A welding positioner stands on this piece, which ties its frame together and anchors it to a concrete floor with M20 anchors. Measured from the middle, two uprights 20 mm thick and 350 wide stand on it with their inner faces at 330 mm to left and right, and two webs 12 mm thick and 700 long join them with their inner faces at 175 mm to front and rear. Machine and load weigh 9.8 kN; tilting work pulls them over to front or rear with 2,820 N m, and with about 630 more as it starts. The work sweeps 80 mm above the floor outside the webs. Fitters must reach the cables between the floor and a trough 136 mm up before the machine is set down. 150 are needed a year, for a dusty indoor cell.

The piece has to widen the stance and leave the anchors within a spanner's reach. It is flat, so I cut it by laser from 15 mm S235, which welds readily to the frame.

The body is 700 by 374 mm, flush with the outer faces of uprights and webs. Its edge alone would resist 9.8 kN × 0.187 = 1,830 N m. Four feet, 76 wide and 88 long, move the tipping edge out to 275 mm and raise that to about 2,690. The anchors hold the rest: (2,820 + 630 − 2,690) / (2 × 0.529) = about 720 N each. Their 22 mm holes lie 67 mm outside the webs, and the flat feet stay well under the swinging work.

A 60 mm radius blends each foot's inner side into the body. Two openings of 160 by 220 mm, with 40 mm corners, let a hand in to the cables from below.

The part in OpenSCAD (millimetres):

```openscad
// Bottom plate.

$fn = 96;

BASE_W = 700;
BOTTOM_T = 15;
HAND_HOLE = [160, 220];  // in the bottom plate, to lay the cables under the trough
HAND_HOLE_R = 40;
HAND_HOLE_X = 215;
UPRIGHT_R = 175;
WEB_T = 12;
FOOT_W = 76;
FOOT_L = 88;
FOOT_ROOT_R = 60;
FOOT_TIP_R = 20;
FOOT_CORNER_R = 6;
ANCHOR_D = 22;  // for M20 anchors; it stands by itself, and is anchored in a fenced cell before it is loaded
ANCHOR_X = 302;
ANCHOR_Y = 254;
BASE_D = 2 * (UPRIGHT_R + WEB_T);
eps = 0.01;


module foot() {
    inner = ANCHOR_X - FOOT_W / 2;
    outer = ANCHOR_X + FOOT_W / 2;
    edge = BASE_D / 2;
    tip = edge + FOOT_L;

    hull() {
        translate([inner, edge - eps]) square([FOOT_W, eps]);
        translate([inner + FOOT_TIP_R, tip - FOOT_TIP_R]) circle(FOOT_TIP_R);
        translate([outer - FOOT_CORNER_R, tip - FOOT_CORNER_R]) circle(FOOT_CORNER_R);
    }

    // fillet at the root
    difference() {
        translate([inner - FOOT_ROOT_R, edge - eps]) square(FOOT_ROOT_R + eps);
        translate([inner - FOOT_ROOT_R, edge + FOOT_ROOT_R]) circle(FOOT_ROOT_R);
    }
}


module bottom_outline() {
    square([BASE_W, BASE_D], center = true);
    for (mx = [0, 1], my = [0, 1])
        mirror([mx, 0]) mirror([0, my]) foot();
}


module anchor_holes() {
    for (x = [-ANCHOR_X, ANCHOR_X], y = [-ANCHOR_Y, ANCHOR_Y])
        translate([x, y]) circle(d = ANCHOR_D);
}


module hand_holes() {
    for (x = [-HAND_HOLE_X, HAND_HOLE_X])
        translate([x, 0])
            offset(r = HAND_HOLE_R)
                square([HAND_HOLE[0] - 2 * HAND_HOLE_R, HAND_HOLE[1] - 2 * HAND_HOLE_R], center = true);
}


linear_extrude(height = BOTTOM_T)
    difference() {
        bottom_outline();
        anchor_holes();
        hand_holes();
    }
```
